Two jaw levers of an air gripper take their motion from one cross pin in the end of the piston rod. Sizes are from the middle of the rod's slot.
- The rod end is 7.5 mm round with a 4.4 mm slot. The front cheek is bored 3.0 mm; the back cheek is bored 2.0 mm, with a 45° mouth outside, 3.2 mm wide, and a 2.4 mm lead-in inside.
- A hard sleeve, 3.01 mm bore and 4.2 mm long, turns on the pin.
- The levers press 1.05 mm either side of the middle, 70 N each to open and 53 N to close, up to 120 times a minute.
- Nothing may stand outside the 7.5 mm round, because the end passes through a seal.
- The pin must never work loose, and fitting it must not bend the thin cheeks. 20,000 a year.

The sleeve needs a hard surface and the fixing needs a soft end, so the pin is 16MnCr5, case hardened with its stub stopped off. That only keeps carbon out, and the quench still takes so thin a stub to about 40 HRC, so the stub is then softened by induction, with the body held in a cooled copper collet.

The 2.98 mm body slips through the front cheek and the sleeve and ends in a shoulder on the back cheek's inner face. A 2.01 mm stub is pressed into that cheek and riveted into its mouth. The pressing force passes from the shoulder through the back cheek to an anvil. The riveting force runs along the pin, between the riveting tool and a punch behind the pin's other end. The front cheek carries none of either.

With the reactions in mid-cheek, bending is 70 × (2.98 − 1.05) = 135 N mm, or 52 MPa, in the body and 70 × 0.78 = 55 N mm, or 69 MPa, in the stub. Both are low, so wear governs.

At 6.9 mm long with 0.2 mm chamfers, the pin's corners lie 3.7 mm from the rod's axis, inside its 3.75 mm radius. Turning from drawn bar gives both diameters in line, and grinding follows hardening.

The part in CadQuery (millimetres):

```python
"""Drive pin, drawn as riveted in the rod, its stub toward -Z. It is made with a plain stub, 0.13 mm longer to fill the head."""

import cadquery as cq

EDGE = 0.2  # chamfers on the pin's ends
MOUTH = 0.1  # chamfer on the shoulder
DRIVE_HOLE_D = 3
DRIVE_PIN_D, DRIVE_PIN_L = DRIVE_HOLE_D - 0.02, 6.9
STUB_HOLE_D, STUB_HEAD = 2, 0.3
STUB_D = STUB_HOLE_D + 0.01
ROD_SLOT_W = 4.4


def drive_pin_blank(stock=0.0):
    """The shouldered pin; stock is left on the stub for its rivet head."""
    top, shoulder, end = DRIVE_PIN_L / 2, -ROD_SLOT_W / 2, -DRIVE_PIN_L / 2 - stock
    body = (
        cq.Workplane("XY", origin=(0, 0, shoulder))
        .circle(DRIVE_PIN_D / 2)
        .extrude(top - shoulder)
        .faces(">Z").edges().chamfer(EDGE)
        .faces("<Z").edges().chamfer(MOUTH)
    )
    stub = (
        cq.Workplane("XY", origin=(0, 0, end))
        .circle(STUB_D / 2)
        .extrude(shoulder - end)
        .faces("<Z").edges().chamfer(EDGE)
    )
    return body.union(stub)


head = cq.Solid.makeCone(
    STUB_HOLE_D / 2 + STUB_HEAD, STUB_HOLE_D / 2, STUB_HEAD, pnt=cq.Vector(0, 0, -DRIVE_PIN_L / 2)
)

result = drive_pin_blank().union(cq.Workplane(obj=head))
```
